A laboratory centrifuge has a sheet-steel drum, 410 mm across, with a 12 mm outside radius round its top edge and a 320 mm mouth in its 1.52 mm top; heights here count from the top's upper face. We need the trim that finishes this mouth, seals the gap to the bowl and gives the shut lid a soft seat. The bowl hangs directly under the top sheet: 360 mm inside, with a 4.5 mm bend at its rim. Four screw heads, 8 mm across and 3.1 high, stand on a 378 mm circle and must be hidden. The lid's flat underside comes to rest at 13.5 mm, and its skirt, 390 mm inside, reaches down to 8 mm. Air from the rotor needs at least 200 mm² of outlet at the back. The part is wiped with 70% ethanol and must fit without tools; 3,000 a year.

Sealing, cushioning and gripping in one piece call for rubber, and EPDM withstands ethanol. I make it a hollow arch with a 2.8 mm wall, which yields under the lid and clears the screw heads.

The inner lip is 320.8 mm across, so it presses lightly into the 320 mm mouth. A ledge above the sheet and a flap below form a 1.52 mm groove that holds the ring on the edge. The flap reaches to 362 mm across, where it runs up to 0.7 mm into the bend of the bowl's rim and seals there.

The crest lies at 13.5 mm, under the lid's flat. From there the arch slopes outward, below the skirt, and ends on the drum's rounded corner. At the back the crest is cut 1.2 mm deep over 66°, about 190 × 1.2 = 228 mm² of outlet.

Compression moulding suits the section: the rubber yields, so ledge and flap strip off the core.

The part in FreeCAD (millimetres):

```python
"""Top ring. A hollow rubber arch that grips the drum's mouth, and hides the screws; the lid lies on its crest, and its flap seals on the bowl.
Heights in the program count from the bench, 217 mm below the upper face of the drum's top."""

import math
import FreeCAD as App
import Part
from FreeCAD import Vector

DRUM_R = 205
DRUM_T = 1.52
DRUM_CORNER = 12
DRUM_Z1 = 217
BOWL_R = 180
BOWL_Z1 = DRUM_Z1 - DRUM_T
RING_R, RING_MOUTH_R, RING_CREST_R, RING_T, RING_Z0, RING_EDGE_Z = 201, 157.6, 166, 2.8, 214, 222
VENT_ARC, VENT_DEPTH, FLAP_R = 66, 1.2, BOWL_R + 1  # the rotor fans air out through this notch at the back
LID_T = 4.5
LID_Z = 235


def rounded(points, radii, shift=0):
    """Edges through points (x, z) that turn left, with a radius at each corner, shifted to their left."""
    points = [Vector(x, 0, z) for x, z in points]
    ways = [(b - a).normalize() for a, b in zip(points, points[1:])]
    lefts = [Vector(-way.z, 0, way.x) for way in ways]
    edges, at = [], points[0] + lefts[0] * shift
    for k, r in enumerate(radii):
        corner = points[k + 1]
        reach = r * math.tan(ways[k].getAngle(ways[k + 1]) / 2)
        centre = corner - ways[k] * reach + lefts[k] * r
        start = corner - ways[k] * reach + lefts[k] * shift
        middle = centre + (corner - centre).normalize() * (r - shift)
        end = corner + ways[k + 1] * reach + lefts[k + 1] * shift
        edges.append(Part.LineSegment(at, start).toShape())
        edges.append(Part.Arc(start, middle, end).toShape())
        at = end
    edges.append(Part.LineSegment(at, points[-1] + lefts[-1] * shift).toShape())
    return edges


crest, inner = LID_Z - LID_T, RING_MOUTH_R + RING_T
arch = [(RING_R, RING_Z0), (RING_R, RING_EDGE_Z), (RING_CREST_R, crest), (RING_CREST_R - 3, crest), (RING_MOUTH_R, crest - 3)]
radii = (4, 6, 6, 5)
ledge_top, foot = DRUM_Z1 + 2.5, BOWL_Z1 - RING_T

inside = rounded(arch + [(RING_MOUTH_R, ledge_top)], radii, RING_T)
ledge = [(inner, ledge_top), (inner + 3, ledge_top), (inner + 3, DRUM_Z1), (inner, DRUM_Z1)]
flap = [(inner, BOWL_Z1), (inner + 3, BOWL_Z1), (FLAP_R, BOWL_Z1 - 1.5), (FLAP_R, foot), (RING_MOUTH_R, foot)]
lips = Part.makePolygon([Vector(x, 0, z) for x, z in ledge + flap]).Edges
outside = rounded(arch + [(RING_MOUTH_R, foot)], radii)
edge = Part.LineSegment(Vector(RING_R, 0, RING_Z0), Vector(RING_R - RING_T, 0, RING_Z0)).toShape()

section = Part.Face(Part.Wire(inside + lips + outside[::-1] + [edge]))
ring = section.revolve(Vector(0, 0, 0), Vector(0, 0, 1), 360)

drum_corner = Part.makeTorus(DRUM_R - DRUM_CORNER, DRUM_CORNER, Vector(0, 0, DRUM_Z1 - DRUM_CORNER))
ring = ring.cut(drum_corner)

vent = Part.makeCylinder(RING_CREST_R + 15, 2 * VENT_DEPTH, Vector(0, 0, crest - VENT_DEPTH), Vector(0, 0, 1), VENT_ARC)
ring = ring.cut(vent.rotated(Vector(0, 0, 0), Vector(0, 0, 1), 90 - VENT_ARC / 2))

result = ring
Part.show(result)
```
